When power fails, a pin rises beside a robot wrist's motor shaft and must catch a ring on that shaft. The ring turns at up to 3,030 rpm on a Ø16.9 shaft, between two friction washers of Ø24 pressed together with 75 N, and should slip at about 0.23 N m. The pin stands 28.5 mm from the axis, with a Ø8 head under a Ø2 neck. At rest the head is 0.76 mm below the ring; it rises 2.5 mm in 3 ms. Fixed posts nearby reach in to 26.8 mm from the axis. The gearing is 101 to 1, and the joint may drop no more than 2° before it is caught. The ring has to survive its own sudden stop. 12,000 a year.

The ring must let the pin rise between its arms and then stop dead against it. With three arms, one comes past every 6.6 ms at full speed, which leaves the head time to rise in 3 ms. From rest the motor turns at most 120° before the catch. At full speed it turns up to 55° more while the head rises, which makes 1.7° at the joint.

The tips run on Ø52.6. They overlap the raised head by 1.8 mm, pass 1.2 mm inside the neck when the pin is down, and clear the posts by 0.5 mm.

The washers let the shaft slip, so the arms have to absorb only the ring's own energy. They do it by bending, hence spring steel. Each tapers from 5 mm at the root to 3 mm at the tip and meets the Ø24 hub in a 4 mm radius, where bending is greatest.

The ring is flat, 1.52 mm thick, and is blanked from hard strip in one stroke. The raised head stands 1.74 mm above its underside, so it covers the full thickness. With a friction of 0.15, two faces give 2 × 0.15 × 75 × 0.0103 = 0.23 N m.

CAD program (OpenSCAD, mm):

```openscad
// Small brake ring.

$fn = 96;

// motor and shaft
tail_r = 8.5;

// brake, encoder and electrics
star_r = 12;
lug_r = 26.3;
lug_root = 5;
lug_blend = 4;

STAR = 1.52;
LUGS = 3;
LUG_TIP = 3;
LUG_CORNER = 0.8;

eps = 0.01;

function polar(r, turn) = [r * cos(turn), r * sin(turn)];

function spread(count, start = 0) = [for (k = [0 : count - 1]) start + 360 * k / count];

function turned(x, y, turn) = [x * cos(turn) - y * sin(turn), x * sin(turn) + y * cos(turn)];

function unit(v) = v / norm(v);

// The arc of radius r that rounds corner p between its neighbours a and b.
function corner_arc(a, p, b, r) =
    let (
        u = unit(a - p),
        v = unit(b - p),
        half = acos(u * v) / 2,
        centre = p + unit(u + v) * r / sin(half),
        from = p + u * r / tan(half) - centre,
        start = atan2(from[1], from[0]),
        sweep = (180 - 2 * half) * sign(cross(v, u)),
        steps = ceil($fn * abs(sweep) / 360)
    )
    [for (i = [0 : steps]) centre + polar(r, start + sweep * i / steps)];

// The brake ring's corners with their radii: three tapered arms, and the hub's round between them.
// The arms are the springs that stop the ring's own turning.
function star_outline() =
    let (
        tip = lug_r,  // the tips pass inside the pin's neck and the corners of the standoffs
        root = lug_root / 2,
        between = 180 / LUGS,
        leaves = asin((root + lug_blend) / (star_r + lug_blend)) + 4,
        foot = (star_r - root * sin(leaves)) / cos(leaves),
        hub = polar(star_r / cos(between - leaves), between),
        arm = [
            [foot, -root, lug_blend],
            [tip, -LUG_TIP / 2, LUG_CORNER],
            [tip, LUG_TIP / 2, LUG_CORNER],
            [foot, root, lug_blend],
            [hub[0], hub[1], star_r]
        ]
    )
    [for (turn = spread(LUGS), c = arm) [turned(c[0], c[1], turn), c[2]]];

module rounded_polygon(corners) {
    n = len(corners);
    polygon([
        for (i = [0 : n - 1])
            each corner_arc(corners[(i + n - 1) % n][0], corners[i][0], corners[(i + 1) % n][0], corners[i][1])
    ]);
}

difference() {
    linear_extrude(height = STAR)
        rounded_polygon(star_outline());
    translate([0, 0, -eps])
        cylinder(r = tail_r + 0.1, h = STAR + 2 * eps);
}
```
